- Links a drawing toy's elbow to its pen, 117 mm away, both axes upright. Heights in mm from the link's mid-plane.
- Elbow: a crank's top face lies at −2.55. Its 5 mm post ends at −0.35 and carries a screw head 6.6 across. A plug 9.2 across is cemented in over the screw, flush at +2.5. The joint must turn freely.
- Pen end: another forearm's hub, bore 17.2 at the top and 16.9 at the foot, turns round this piece from −2.55 to −15.
- A pen tube is cemented in from below: plug 14.6 across, from −15.05 to −9.05. Its flange under the plug, 19.3 across, carries the hub.
- Above the plug sits a collet, 13.9 across, with a slit up to 1.5 wide, top at −6.35. It must not come out with the marker.
- A cap screws in from above: thread 12.9 root, 14.3 crest, pitch 2; shoulder 16.6 across at +2.15.
- Loads: 8 g marker, 0.16 N along the link, 0.75 m falls.
- Moulds have no unscrewing cores. 100,000 a year.

The loads are tiny, so stiffness at low weight and the pen joint decide this link. It is an ABS moulding, 10 mm wide and 4.8 mm thick, with four pockets from below that keep the side walls at 3 mm. Elbow eye and ring stand 0.1 mm proud as thrust faces.

At the elbow a 5.12 mm bore runs on the post. The screw's head seats on the post's end, 0.1 mm clear of the ledge, so tightening it can't lock the joint. A 9.3 mm recess takes the head and the plug over it.

At the pen a 19.4 mm ring carries a spigot, 17 mm across at the top and tapered like the hub's bore, on which the hub turns. Its bore takes the tube from below and the cap from above. The inside thread runs through only 330°, so two core pins can meet along it and pull straight out. Its crest is 13.1 mm across. The collet is 13.9 mm, and closing a 1.5 mm slit takes off only about 0.5 mm, so it can't pass.

CAD program (CadQuery, mm):

```python
"""Right forearm. Its origin is on the elbow's axis, in the link's mid-plane.

ARM_Z, HUB_Z, RING_Z, RING_THREAD_Z and WAIST_Z count from the table, 56.55 below that plane.
"""

import math
import cadquery as cq

DRAFT = 0.6
ARM_Z = 51.5
LINK_T = 5
LINK_EDGE = 1.3
LINK_WALL = 3
FOREARM_W = 10
EYE_PROUD = 0.1  # the eyes stand this much over the shanks, as thrust faces
PIVOT_D = 5
PIVOT_H = 2.2
RUN_PLAY = 0.12
END_PLAY = 0.15
THREAD_P, THREAD_TIP, THREAD_FLANK = 2, 0.5, 30  # coarse moulded threads: pitch, width of the crest, flank angle
RING_THREAD = (14.5, 13.1)
RING_THREAD_Z = 51.9
RING_TURN = 330
FOREARM_L = 117
ELBOW_D, ELBOW_GAP, PLUG_D = 14, 0.05, 9.2
RING_D, HUB_Z, CAP_SEAT = 19.4, 41.5, (16.9, 1)
SPIGOT_D = 17
TUBE_SEAT_D = 14.7
WAIST_Z = (51.8, 53.8)
LAP = LINK_T + ELBOW_GAP
RING_Z = ARM_Z + LAP - LINK_T / 2


def lean(high, draft=DRAFT):
    return abs(high) * math.tan(math.radians(draft))


def helical(section, start, angle, turn):
    """A section (radius, height) swept along a right-hand helix about z, from this height and angle through so many degrees."""
    path = cq.Wire.makeHelix(THREAD_P, THREAD_P * turn / 360, section[0][0])
    ridge = cq.Workplane("XZ").polyline(section).close().sweep(path, isFrenet=True)
    return ridge.rotate((0, 0, 0), (0, 0, 1), angle).translate((0, 0, start))


def thread(diameters, start, angle, turn):
    """The ridge of a moulded thread, with its foot in the wall."""
    root, crest = (d / 2 for d in diameters)
    foot = root + math.copysign(0.2, root - crest)
    half = THREAD_TIP / 2 + lean(crest - foot, THREAD_FLANK)
    return helical([(foot, -half), (crest, -THREAD_TIP / 2), (crest, THREAD_TIP / 2), (foot, half)], start, angle, turn)


def link(width, length):
    """A link's shank: drafted both ways from the middle, with round edges."""
    half, edge, z = width / 2, width / 2 - lean(LINK_T / 2, 1), LINK_T / 2 - EYE_PROUD
    return (
        cq.Workplane("YZ")
        .polyline([(half, 0), (edge, z), (-edge, z), (-half, 0), (-edge, -z), (edge, -z)])
        .close()
        .extrude(length)
        .edges("|X and (>Z or <Z)")
        .fillet(LINK_EDGE)
    )


def eye(d):
    r, edge, z = d / 2, d / 2 - lean(LINK_T / 2, 1), LINK_T / 2
    return (
        cq.Workplane("XZ")
        .polyline([(0, -z), (edge, -z), (r, 0), (edge, z), (0, z)])
        .close()
        .revolve(360, (0, 0, 0), (0, 1, 0))
        .edges(">Z or <Z")
        .fillet(LINK_EDGE)
    )


def pen_ring():
    """The right forearm's ring and spigot: the cap enters from above, the pen tube from below."""
    r, level, top, (low, high) = RING_D / 2, ARM_Z + LAP, RING_Z + LINK_T, WAIST_Z
    root, floor, end = RING_THREAD[0] / 2, top - CAP_SEAT[1], SPIGOT_D / 2 - lean(RING_Z - HUB_Z)
    outside = [(r - lean(LINK_T / 2), RING_Z), (r, level), (r - lean(LINK_T / 2), top), (CAP_SEAT[0] / 2, top)]
    inside = [
        (CAP_SEAT[0] / 2 - lean(CAP_SEAT[1]), floor),
        (root + lean(floor - high), floor),
        (root, high),
        (root, low),
        (TUBE_SEAT_D / 2, HUB_Z),
        (end, HUB_Z),
        (SPIGOT_D / 2, RING_Z),
    ]
    return (
        cq.Workplane("XZ", origin=(FOREARM_L, 0, 0))
        .polyline([(u, z - level) for u, z in outside + inside])
        .close()
        .revolve(360, (0, 0, 0), (0, 1, 0))
        .edges(">Z")
        .edges(cq.selectors.RadiusNthSelector(-1))
        .fillet(0.3)
    )


z, r = LINK_T / 2, RING_D / 2

part = link(FOREARM_W, FOREARM_L).union(eye(ELBOW_D))
part = part.cut(cq.Workplane("XY", origin=(FOREARM_L, 0, -z)).circle((RING_D - 1) / 2).extrude(LINK_T))
part = part.union(pen_ring())
part = part.union(thread(RING_THREAD, RING_THREAD_Z, 0, RING_TURN).translate((FOREARM_L, 0, -ARM_Z - LAP)))

# Cores the straight length of the link from below
step = (FOREARM_L - r - ELBOW_D / 2 - 1) / 4
pockets = (
    cq.Workplane("XY", origin=(0, 0, -z))
    .pushPoints([(ELBOW_D / 2 + 0.4 + (k + 0.5) * step, 0) for k in range(4)])
    .slot2D(step - 1.2, FOREARM_W - 2 * LINK_WALL)
    .extrude(LINK_T - LINK_WALL, taper=2)
)
part = part.cut(pockets)

# The pivot's hole, with a lead-in at its mouth, and the plug's seat above it
hole, plug, lead = (PIVOT_D + RUN_PLAY) / 2, (PLUG_D + 0.1) / 2, 0.3
seat = -(z - PIVOT_H + END_PLAY)
pivot = (
    cq.Workplane("XZ")
    .polyline([(0, -z), (hole + lead, -z), (hole, -z + lead), (hole, seat), (plug, seat), (plug, z), (0, z)])
    .close()
    .revolve(360, (0, 0, 0), (0, 1, 0))
)
result = part.cut(pivot)
```
